A bell's shell and its clapper both need to hang from a rope, and this part links all three. Heights are from the top of the shell's crown, which is flat there and 1.5 mm thick.

The crown has two slots, 11 mm long and 2.2 mm wide, parallel, with their centres 9.4 mm either side of the axis. The part goes in from above, and there is hammer room underneath before the shell is closed.

Above, a 7 mm rope passes through twice, side by side, and the part rocks in it. Keep within 55 mm of the crown. Below, a 3 mm wire link with an inside bow radius of 4 mm hangs on the axis, bearing 21.7 mm down. It must rock freely and can't come off.

Loads are 125 N at the rope and 110 N at the link. The joints get brazed in a kiln, which anneals steel. Outdoor use, 600 a year.

One strap does the whole job, so the link's load runs straight up to the rope without relying on a joint in the crown. It is 2 mm steel strip, cut to a taper and bent round a mandrel.

The eye is 46 mm across outside and stands 44 mm high. At the top, where the rope bears, the strap is 16 mm wide. As a closed ring, 125 × 22/π = 875 N mm there makes 82 MPa, against about 140 for annealed steel.

The feet are 12 mm wide and cover the slots; the 9 mm tails pass through and, as the narrower section, need a pull test. Underneath, they are bent outward so the crown rests on them, then hammered round a 20 mm bar, one over the other. They overlap by about 17 mm for brazing.

The tips narrow to 6 mm to fit inside the link's 8 mm bow. The bearing spot is hammered to a 3.5 mm round, so the link touches in the middle and not on an edge.

The model, in FreeCAD:

```python
"""Ring. Origin on top of the crown. The tails are straight until they are through the crown."""

from math import atan2, copysign, cos, degrees, radians, sin, sqrt
import FreeCAD as App
import Part
from FreeCAD import Vector

SHEET = 1.5  # the crown
STRAP = 2
RING_R, RING_ARC = 23, 147  # outside, and degrees each way from the top
RING_W, FOOT_W, TAPER_TO = 16, 12, 3  # widest at the top, it narrows down to this height
NECK_FLAT, NECK_R = 2, 1
TAIL_W, TIP_W = 9, 6  # the feet stand on the crown and cover the ends of the tails' slots
LOOP_R, LOOP_DROP = 10, 10  # the bar that both tails are hammered round, and its centre under the crown
TIP_PAST = 40  # degrees past the bottom: one tail lies on the other, and they braze face to face
SADDLE_R, SADDLE_RUN, SADDLE_DEPTH = 3.5, 6, 0.2  # the loop is hammered round where the link rides


def course(start, heading, steps, offset):
    """Points this far to the right of a smooth line of straights and arcs, which sets out at this angle from x: its
    start, then the middle and the end of each step."""
    (x, z), way = start, radians(heading)
    points = [Vector(x + offset * sin(way), 0, z - offset * cos(way))]
    for step in steps:
        for _ in range(2):
            if isinstance(step, tuple):
                r, turn = copysign(step[0], step[1]), radians(step[1]) / 2
                x += r * (sin(way + turn) - sin(way))
                z -= r * (cos(way + turn) - cos(way))
                way += turn
            else:
                x += step / 2 * cos(way)
                z += step / 2 * sin(way)
            points.append(Vector(x + offset * sin(way), 0, z - offset * cos(way)))
    return points


def band(start, heading, steps, thickness):
    """A sheet that lies to the right of a line, wider than the ring."""
    near, far = course(start, heading, steps, 0), course(start, heading, steps, thickness)
    edges = [Part.makeLine(near[0], far[0]), Part.makeLine(near[-1], far[-1])]
    for points in near, far:
        for i, step in enumerate(steps):
            begin, middle, end = points[2 * i:2 * i + 3]
            curve = Part.Arc(begin, middle, end) if isinstance(step, tuple) else Part.LineSegment(begin, end)
            edges.append(curve.toShape())
    section = Part.Face(Part.Wire(Part.sortEdges(edges)[0]))
    section.translate(Vector(0, -RING_W, 0))
    return section.extrude(Vector(0, 2 * RING_W, 0))


def tail(r):
    """A tail's course from under the crown: bent out, so that the crown rests on it, then round the loop at this outer
    radius. And its length when straight."""
    reach = sqrt(NECK_X ** 2 + LOOP_DROP ** 2 - (r + NECK_R) ** 2)
    out = degrees(atan2(LOOP_DROP, NECK_X) - atan2(reach, r + NECK_R))
    wrap = out + 90 + TIP_PAST
    return [(NECK_R, out), reach, (r, -wrap)], (NECK_R + STRAP / 2) * radians(out) + reach + (r - STRAP / 2) * radians(wrap)


NECK_X = (RING_R + NECK_R) * sin(radians(RING_ARC)) + NECK_FLAT * cos(radians(RING_ARC))
RING_H = RING_R - (RING_R + NECK_R) * cos(radians(RING_ARC)) + NECK_FLAT * sin(radians(RING_ARC))
TAILS = tail(LOOP_R + STRAP), tail(LOOP_R + 2 * STRAP)
LOOP_DEPTH = SHEET + LOOP_DROP + LOOP_R
closed = True

# the eye runs from under the crown, over the top and back under the crown
neck = (NECK_R, RING_ARC - 90)
eye = band(
    (NECK_R - NECK_X, -SHEET), 90,
    [SHEET, neck, NECK_FLAT, (RING_R, -2 * RING_ARC), NECK_FLAT, neck, SHEET],
    STRAP,
)
inner, outer = (
    band((NECK_X - NECK_R, -SHEET), -90, bent if closed else [length], STRAP)
    for bent, length in TAILS
)
# the first width carries the taper on past the top, where it is RING_W
widths = [(2 * RING_W - FOOT_W, 2 * RING_H - TAPER_TO), (FOOT_W, TAPER_TO), (FOOT_W, 0), (TAIL_W, 0),
          (TAIL_W, LOOP_R - LOOP_DEPTH), (TIP_W, -LOOP_DEPTH), (TIP_W, -2 * RING_H)]

# the strap narrows to its feet, and the tails to their tips
corners = [Vector(-2 * RING_R, -w / 2, z) for w, z in widths]
corners += [Vector(-2 * RING_R, w / 2, z) for w, z in widths[::-1]]
outline = Part.Face(Part.makePolygon(corners + corners[:1])).extrude(Vector(4 * RING_R, 0, 0))
ring = eye.fuse([inner, outer.mirror(Vector(0, 0, 0), Vector(1, 0, 0))]).common(outline)
if closed:
    saddle = Part.makeTorus(
        SADDLE_R + SADDLE_RUN, SADDLE_RUN,
        Vector(0, 0, -LOOP_DEPTH - SADDLE_DEPTH - SADDLE_R), Vector(1, 0, 0),
    )
    ring = ring.cut(saddle)

result = ring.removeSplitter()
Part.show(result)
```
